Sixty times a year, a curved cupboard door needs a free edge that can be fitted to its frame by hand. Measured from the closing seam at the drum's face, radius 137.5 mm, and from mid-height: the door is 372 mm high, its plywood lies between radii of 121.9 and 136.9 mm and starts 8 degrees from the seam, and 0.6 mm of veneer covers the outside. The edge shuts on the radial plane through the seam, against a post that it touches from 8 to 25 mm inside the face. A round steel strike, 9.9 mm in diameter and 2 mm thick, faces a 7 N magnet 16.5 mm inside the face and 30 mm above mid-height, and is held by one 3 x 12 mm screw. Ribs lie from 151 to 169 mm above and below mid-height; beyond 170.5 mm are fixed discs 120.4 mm in radius.

Fitting by hand means planing, and a plane would tear the crossed plies of plywood. I make the edge of solid beech, which gives about 17 mm of plain wood between the seam and the plywood. The few tenths that a fitter removes don't matter, provided that the strike's recess is bored after the planing. Bored before, it would lose the same few tenths of depth and the steel would stand proud.

The section reaches 30 mm in from the drum's face, is 30 mm wide and rebated over the plywood's edge, and comes from a bevelled strip profiled on the router. Its face lies on the seam plane itself, with no gap allowed for, because here the door has to touch.

A recess 10 mm in diameter and 2 mm deep sets the strike flush, so the wood takes the knock of closing. Its 2.1 mm pilot hole is drilled 13 mm deep from the face. At both ends 35 mm of the inner part is cut away, to pass the discs and to give the ribs a shoulder to be glued to.

CAD program (FreeCAD, mm):

```python
"""Closing stile, drawn upside down about mid-height (z = 0): the strike's recess, at z = -30 here, is 30 mm above mid-height in the door."""

import math

import FreeCAD as App
import Part
from FreeCAD import Vector

VENEER = 0.6
DRUM_D, DRUM_H = 275, 375
PLIES, PLY_T = 10, 1.5  # cross-laid and glued over a form, under the veneer
GAP = 1.5
WALL = PLIES * PLY_T
DRUM_R = DRUM_D / 2
PLY_R = DRUM_R - VENEER
BORE_R = PLY_R - WALL
DOOR_H = DRUM_H - 2 * GAP
LIP_ANGLE = 8  # solid wood between a seam and the plywood
POST_W = 30
POST_DEPTH = 30
POST_CHAMFER = 5
DISC_T = 17
RIB_T = 18
STILE_NOTCHES = [(side * (DOOR_H - DISC_T - RIB_T) / 2, DISC_T + RIB_T) for side in (-1, 1)]
STRIKE_D = 10
STRIKE_T = 2
STRIKE_PILOT_DEPTH = 13
CATCH_IN, CATCH_Z = 16.5, 30  # from the drum's face, and above mid-height once the stile is in the door
PILOT_D = 2.1


def polar(radius, angle):
    """A point about the drum's axis, with the seam at the origin."""
    a = math.radians(angle)
    return Vector(radius * math.cos(a) - DRUM_R, radius * math.sin(a), 0)


def post(length, notches):
    """A solid lipping, rebated for the plywood and notched back to the bore; the seam is at the origin, its face at y = 0."""
    back_angle = math.degrees(math.asin(POST_W / BORE_R))
    ply_arc = Part.Arc(polar(PLY_R, 0), polar(PLY_R, LIP_ANGLE / 2), polar(PLY_R, LIP_ANGLE))
    lip = Part.LineSegment(polar(PLY_R, LIP_ANGLE), polar(BORE_R, LIP_ANGLE))
    bore_arc = Part.Arc(
        polar(BORE_R, LIP_ANGLE),
        polar(BORE_R, (LIP_ANGLE + back_angle) / 2),
        polar(BORE_R, back_angle),
    )
    back = Part.makePolygon([
        polar(BORE_R, back_angle),
        Vector(-POST_DEPTH + POST_CHAMFER, POST_W, 0),
        Vector(-POST_DEPTH, POST_W - POST_CHAMFER, 0),
        Vector(-POST_DEPTH, POST_CHAMFER, 0),
        Vector(-POST_DEPTH + POST_CHAMFER, 0, 0),
        polar(PLY_R, 0),
    ])
    outline = Part.Wire([ply_arc.toShape(), lip.toShape(), bore_arc.toShape()] + back.Edges)
    body = Part.Face(outline).extrude(Vector(0, 0, length))
    body = body.translated(Vector(0, 0, -length / 2))
    for z, notch in notches:
        corner = Vector(BORE_R - DRUM_R - POST_DEPTH, 0, z - notch / 2)
        body = body.cut(Part.makeBox(POST_DEPTH, POST_W, notch, corner))
    return body


catch = Vector(-CATCH_IN, 0, -CATCH_Z)
inward = Vector(0, 1, 0)
recess = Part.makeCylinder(STRIKE_D / 2, STRIKE_T, catch, inward)
pilot = Part.makeCylinder(PILOT_D / 2, STRIKE_PILOT_DEPTH, catch, inward)

result = post(DOOR_H, STILE_NOTCHES).cut(recess.fuse(pilot)).removeSplitter()
Part.show(result)
```
